A pan-tilt camera head has a T-shaped housing, split in its vertical middle plane; this is the right half, measured from where the pan and tilt axes cross. It meets the left half at two M4 screws, 62 mm before and behind and threaded there, and two 4 mm dowels, one 65 mm up, one 50 mm ahead and 65 mm down; it holds the tilt shaft's 25 × 37 × 7 mm bearing, inner face 62 mm out, then a 25 × 33 × 4 mm seal, and the camera barrel turns 82 mm out, the inner edge of its sunshade 80.9 mm out. The pan shaft bolts up under a floor 69 mm down (M5 on a 68 mm circle, 23.6 mm pilot), a fixed base's deck lies 100 mm down, and inside go a motor driver on two M3 screws 44 mm apart and two tilt stops at 28 mm radius, one 37.5° above straight back and one 17.5° ahead of straight down, each taking 290 N; 200 a year, in rain, -25 to 55 °C.

The split lets bearing, driver and stops be fitted from the open side. With its many inner bosses the half is a natural investment casting: A356, walls of 4 mm, 5 mm at the drum's end, and only seats, joints and holes machined.

The drum is 146 mm across and ends 80 mm out, 2 mm short of the turning barrel but only 0.9 mm short of its sunshade's edge. A rolled and bonded sheet can stray that far and scrape, so the shade's designer is asked to make the sheet 2 mm shorter at that edge. It curves down toward the drum there, so this moves the edge 1.3 mm further out and leaves 2.2 mm, and the drum can keep its length. The neck stops 98 mm down, 2 mm above the fixed base.

A 47 mm boss leaves 5 mm of metal round the bearing. The 36.98 mm seat is 7 mm deep and ends on a shoulder, beyond which a 33 mm bore takes the seal.

The joint screws sit at the bottom of 8 mm wells, 20 mm from the split. Short M4 screws then suffice, and a long key reaches them from outside. Reamed dowel holes bring both bearing seats into line.

The floor is 8 mm thick, enough thread for M5, with half of a 24 mm hole for the pilot and cables. Each stop has a 12 mm boss tied to the end wall, so its 290 N does not bend a thin skin.

The model, in FreeCAD:

```python
"""Right head half."""

import math
import FreeCAD as App
import Part
from FreeCAD import Vector

SIDES = (1, -1)  # left, right
PX = Vector(1, 0, 0)
PZ = Vector(0, 0, 1)
PITCH = {3: 0.5, 4: 0.7}
FLANGE_Z = 1032
BASE_H = 68
TILT_Z = 1200
DRUM_R = 73
DRUM_HALF = 80
HEAD_WALL = 4
NECK_FLOOR, TILT_BEARING_X, TILT_SEAT, TIE_Y, DOWELS = (-69, -61), 62, 36.98, 62, [(0, 65), (-50, -65)]  # inside the head
PAN_BOLTS = 34
DRIVER_FEET = [(-38, 22), (-38, -22)]
TILT_RANGE = (-20, 90)
STOP_R = 28
STOP_LEAD = 17.5


def rod(d, x0, x1, y, z):
    """A cylinder along -x, from x0 down to x1."""
    return Part.makeCylinder(d / 2, x0 - x1, Vector(x1, y, z), PX)


def half_cylinder(r, z0, z1):
    """The x < 0 half of an upright cylinder."""
    return Part.makeCylinder(r, z1 - z0, Vector(0, 0, z0), PZ, 180).rotated(Vector(0, 0, 0), PZ, 90)


def turned(profile, at=Vector(0, 0, 0)):
    """Revolves corners (radius, depth) about the -x direction."""
    points = [Vector(-depth, 0, -r) for r, depth in profile]
    face = Part.Face(Part.makePolygon(points + points[:1]))
    return face.revolve(Vector(0, 0, 0), PX, 360).translated(at)


def drum(profile, r, depth, fillet):
    solid = turned(profile)
    rim = [e for e in solid.Edges
           if isinstance(e.Curve, Part.Circle)
           and abs(e.Curve.Center.x + depth) < 1e-5 and abs(e.Curve.Radius - r) < 1e-5]
    return solid.makeFillet(fillet, rim)


def web(r, y, z, out, length):
    """A round boss at (y, z) that runs straight out into the wall."""
    centre = Vector(DRUM_HALF, y, z)
    across = PX.cross(out) * r
    a, b = centre + across, centre - across
    c, d = b + out * length, a + out * length
    edges = [Part.Arc(a, centre - out * r, b).toShape(),
             Part.LineSegment(b, c).toShape(),
             Part.LineSegment(c, d).toShape(),
             Part.LineSegment(d, a).toShape()]
    return Part.Face(Part.Wire(edges)).extrude(Vector(-2 * DRUM_HALF, 0, 0))


def bolt_circle(r, count, start=0):
    return [(r * math.cos(a), r * math.sin(a)) for a in (math.radians(start + 360 * k / count) for k in range(count))]


def tapped(d, depth, y, z):
    """A tapped blind hole, with its core drill, from the bearing face."""
    core, deep = round(d - PITCH[d] + 0.01, 1), depth + 2 * PITCH[d]
    return turned([(0, 0), (d / 2, 0), (d / 2, depth), (core / 2, depth), (core / 2, deep), (0, deep + 0.3 * core)],
                  Vector(-TILT_BEARING_X, y, z))


NECK_FOOT = FLANGE_Z + BASE_H + 2 - TILT_Z
TILT_STOPS = [bolt_circle(STOP_R, 1, s * STOP_LEAD - angle)[0] for s, angle in zip(SIDES, TILT_RANGE)]


def half_outside():
    """Half of the T housing; its origin is where the pan and tilt axes cross."""
    neck = half_cylinder(DRUM_R - 0.5, NECK_FOOT, 0)
    profile = [(0, 0), (DRUM_R - 0.3, 0), (DRUM_R, 0.8), (DRUM_R, DRUM_HALF), (0, DRUM_HALF)]
    return neck.fuse(drum(profile, DRUM_R, DRUM_HALF, 2)).removeSplitter()


def half_inside():
    depth, r = DRUM_HALF - 5, DRUM_R - HEAD_WALL
    below = Part.makeBox(DRUM_HALF, 2 * DRUM_HALF, DRUM_HALF,
                         Vector(-DRUM_HALF, -DRUM_HALF, NECK_FLOOR[1] - DRUM_HALF))
    room = drum([(0, 0), (r, 0), (r, depth), (0, depth)], r, depth, 3).cut(below)
    room = room.multiFuse([half_cylinder(r - 0.5, NECK_FLOOR[1], 0),
                           half_cylinder(r - 0.5, NECK_FOOT, NECK_FLOOR[0])]).removeSplitter()
    bosses = [(47, TILT_BEARING_X, 0, 0), (11, 0, *DOWELS[1])]
    bosses += [(d, TILT_BEARING_X, y, z) for d, feet in ((9, DRIVER_FEET), (12, TILT_STOPS)) for y, z in feet]
    for d, x, y, z in bosses:
        room = room.cut(rod(d, -x, -DRUM_HALF, y, z))
    room = room.cut(web(5.5, *DOWELS[0], PZ, DRUM_R - DOWELS[0][1]))
    for s in SIDES:
        room = room.cut(web(7.5, s * (TIE_Y + 1), 0, Vector(0, s, 0), DRUM_R - TIE_Y - 1))
    return room.fuse(half_cylinder(12, *NECK_FLOOR)).removeSplitter()


def half_holes():
    holes = [rod(4, 0, -9, y, z) for y, z in DOWELS]
    holes += [Part.makeCylinder(5 / 2, 8, Vector(x, y, NECK_FLOOR[0]), PZ) for x, y in bolt_circle(PAN_BOLTS, 4, 45) if x < 0]
    for s in SIDES:
        holes.append(rod(8, -20, -DRUM_HALF, s * TIE_Y, 0).fuse(rod(4.5, 0, -21, s * TIE_Y, 0)))
    holes += [tapped(3, 7, y, z) for y, z in DRIVER_FEET]
    holes += [tapped(4, 8, y, z) for y, z in TILT_STOPS]
    return holes


piece = half_outside().cut(half_inside())
piece = piece.cut(rod(33, -TILT_BEARING_X, -DRUM_HALF, 0, 0))  # lip seal 25 x 33 x 4
seat = turned([(0, 0), (TILT_SEAT / 2 + 0.5, 0), (TILT_SEAT / 2, 0.5), (TILT_SEAT / 2, 7), (0, 7)],
              Vector(-TILT_BEARING_X, 0, 0))  # bearing 6805, 37 N7
for hole in [seat, *half_holes()]:
    piece = piece.cut(hole)

result = piece.removeSplitter()
Part.show(result)
```
